A sliding table is locked by a pin on a tongue bent down from its front edge. If someone pulls the locked table, the tongue would bend at its root. This part must stop that.

Datum: the inner corner between the table's underside and the tongue's rear face.

- Table and tongue: 1.5 mm 304 stainless, inside bend radius 1.5 mm. The tongue is 18 mm wide and reaches 16.5 mm below the datum.
- Load: 100 N, horizontal, along the table's travel, acting 18 mm below the datum.
- An opening in the table starts 28.5 mm behind the datum.
- The lock's fixed catch passes underneath as the table slides; its top is 17.1 mm below the datum.
- The table is shaken, so mass counts.
- Warm, moist air and ethanol.
- One per machine, 600 machines a year.

The tongue fails in bending because it is only 1.5 mm deep in the direction of the pull. An upright rib behind it gives that depth. It is a flat blank of 1.5 mm 304 stainless, the same metal as its neighbours, so it can be welded to both. The laser cuts it and it needs no bend.

It runs 26 mm back under the table, short of the opening, and 16.5 mm down the tongue, to its lower end. That leaves 0.6 mm above the catch.

Between the two edges it is cut away on a slope, as the outer corner would add mass and little strength. Halfway back it is still about 10 mm deep. There 100 N x 18 mm on 1.5 x 10² / 6 = 25 mm³ gives 72 MPa, well below yield, even without help from the table.

The inner corner is cut off by 2 mm, to clear the 1.5 mm bend radius.

The model, in build123d:

```python
"""Lock gusset. Stands behind the table's tongue, and takes a tug at the locked platform."""

from build123d import *

T2 = 1.5
CARRIER_Z = 148
TABLE_Y = 42
TABLE_Z = 170
BARREL_D = 15
LOCK_AT = Vector(0, TABLE_Y - BARREL_D / 2, CARRIER_Z + 4)
GUSSET = 26

high = TABLE_Z - T2 - LOCK_AT.Z
with BuildPart() as gusset:
    with BuildSketch():
        Polygon((2, 0), (GUSSET, 0), (GUSSET, -3), (3, -high), (0, -high), (0, -2), align=None)
    extrude(amount=T2)

result = gusset.part
```
